- Carries a microscope's 1.5 kg stage up and down for focusing; 5,000 a year.
- Datum: the focus pinion's axis, with the slide at zero. It moves 24.1 mm up and 5.9 mm down. "In front" is toward the stage.
- Guide, from 49 mm below to 87 mm above: floor 14 mm in front, front face 21.7 mm in front. Its left flank, at 60°, lies 21.66 mm from centre at the floor; an adjustable gib bears on the right, from 37 mm below to 87 mm above. A 12 mm slot runs down the middle of the floor.
- Rack: 10 mm wide, back 8.75 mm in front, pitch line 4.75 mm in front, on 0.5 mm shims. M3 threads 33 mm below and 15 mm above.
- Stage bracket: flat face 28 mm in front; 4.5 mm holes ±27.5 mm sideways, 19 and 44 mm up.
- M4 stop screw: 10.5 mm in front, tip 82.1 mm up. Force 1000/4.75 = 210 N.

The stage hangs in front of the way and tries to tilt the slide, so the slide should be long. The guide is 136 mm and the travel 30 mm, which allows 106 mm; I use 95 mm, over twice the dovetail's width, and all of it stays in the guide. The gib starts 12 mm higher than the guide, so with the slide at its lowest the bottom 5.9 mm hang below the gib, which still bears on the other 89 mm.

It is a length of aluminium extrusion. Flanks, sliding faces and rack seat are milled, then it is anodised. The front plate, 65 mm wide and 6 mm thick, gives the bracket's M4 screws 6 mm of thread.

A 10 mm rib reaches into the guide's slot to the rack, with 1 mm free on each side. Grooves beside the rib avoid a solid lump 14 mm thick in the extrusion. The rack's screws enter from the front, in counterbores 7.5 mm deep, so their heads lie below the bracket's face.

The rib's top meets the stop screw, only 5.75 mm from the rack's pitch line. A hard stop therefore tilts the slide with just 210 x 5.75 = 1,200 N mm.

CAD program (build123d, mm):

```python
"""Focus slide. The focus pinion's axis lies along y at x = 118, z = 63; the stage is toward -x, and z is up."""

from collections import namedtuple
from math import radians, tan
from build123d import *

Bore = namedtuple("Bore", "at way d depth kind")
Gear = namedtuple("Gear", "module teeth shift helix", defaults=(0, 0))
Rack = namedtuple("Rack", "gear start end first last height width holes")
BACK = (1, 0, 0)
RIGHT = (0, -1, 0)
SIDES = (1, -1)
CUT = Mode.SUBTRACT
RMS = 20.32
PITCH = {1.6: 0.35, 2: 0.4, 2.5: 0.45, 3: 0.5, 4: 0.7, 5: 0.8, RMS: 0.706, 28: 1}
FLANK = tan(radians(30))  # the slide runs in a 60 degree dovetail
FOCUS_Z = 63
SLIDE_X = 90
SLIDE_Z = 26
SLIDE_TOP = 121
WAY_X = 96
WAY_DEPTH = 8
WAY_NECK = 17
RACK_SEAT = 108.75
WAY_FLOOR = WAY_X + WAY_DEPTH
WAY_WIDE = WAY_NECK + WAY_DEPTH * FLANK
SLIDE_HALF = [(SLIDE_X, 32.5), (WAY_X, 32.5), (WAY_X, WAY_NECK), (WAY_FLOOR, WAY_WIDE), (WAY_FLOOR, 12), (WAY_X + 1, 12), (WAY_X + 1, 5), (RACK_SEAT, 5)]
SLIDE_SECTION = SLIDE_HALF + [(x, -y) for x, y in SLIDE_HALF[::-1]]
BRACKET_SCREWS = [(s * 27.5, z) for z in (82, 107) for s in SIDES]
FOCUS_PINION = Gear(0.5, 19)
FOCUS_RACK = Rack(FOCUS_PINION, -37, 19, -18, 6, 4, 10, [Bore((x, 0.5, 5), RIGHT, 3, 4.5, "tap") for x in (-33, 15)])
SLIDE_HOLES = [*(Bore((SLIDE_X, y, z), BACK, 4, 6, "tap") for y, z in BRACKET_SCREWS),
               *(Bore((SLIDE_X, 0, FOCUS_Z + h.at[0]), BACK, *size) for h in FOCUS_RACK.holes for size in ((3.4, 19.5, "through"), (6, 7.5, "flat")))]


def outline(points):
    """A face from corners (x, y), arcs (x, y on the way, x, y at the end) and tangent arcs (any mark, x, y)."""
    edges = []
    for a, b in zip(points, [*points[1:], points[0]]):
        if len(b) == 4:
            edges.append(Edge.make_three_point_arc(a[-2:], b[:2], b[2:]))
        elif len(b) == 3:
            edges.append(Edge.make_tangent_arc(a[-2:], edges[-1] % 1, b[1:]))
        elif a[-2:] != b:
            edges.append(Edge.make_line(a[-2:], b))
    face = Face(Wire(edges))
    return face if face.normal_at().Z > 0 else -face


def prism(face, plane, depth, taper=0):
    with BuildPart() as part:
        extrude(face, depth)
        if taper:
            draft(part.faces().sort_by(Axis.Z)[1:-1], Plane.XY, taper if depth > 0 else -taper)
    return plane * part.part


def spun(points):
    """A solid about z from an outline of (radius, z)."""
    with BuildPart() as part:
        revolve(Plane.XZ * outline(points), Axis.Z)
    return part.part


def drill_size(hole):
    if hole.kind.startswith("tap"):
        return round((hole.d - PITCH[hole.d]) * 20) / 20
    return round(hole.d - 0.2, 1) if hole.kind.startswith("ream") else hole.d


def drill_depth(hole):
    return hole.depth + (3 * PITCH[hole.d] if hole.kind == "tap blind" else 0)


def bored(holes):
    cutters = []
    for hole in holes:
        r, core, deep = hole.d / 2, drill_size(hole) / 2, drill_depth(hole)
        wall = [] if hole.kind == "sink" else [(r, hole.depth)]
        floor = [(core, hole.depth), (core, deep), (0, deep + 0.6 * core)] if hole.kind.endswith("blind") else [(0, hole.depth)]
        cutters.append(Plane(hole.at, z_dir=hole.way) * spun([(0, 0), (r, 0), *wall, *floor]))
    return cutters


section = SLIDE_SECTION
plane = Plane.XY.offset(SLIDE_Z)
length = SLIDE_TOP - SLIDE_Z
holes = SLIDE_HOLES

with BuildPart() as part:
    add(prism(outline(section), plane, length))
    add(bored(holes), mode=CUT)

result = part.part
```
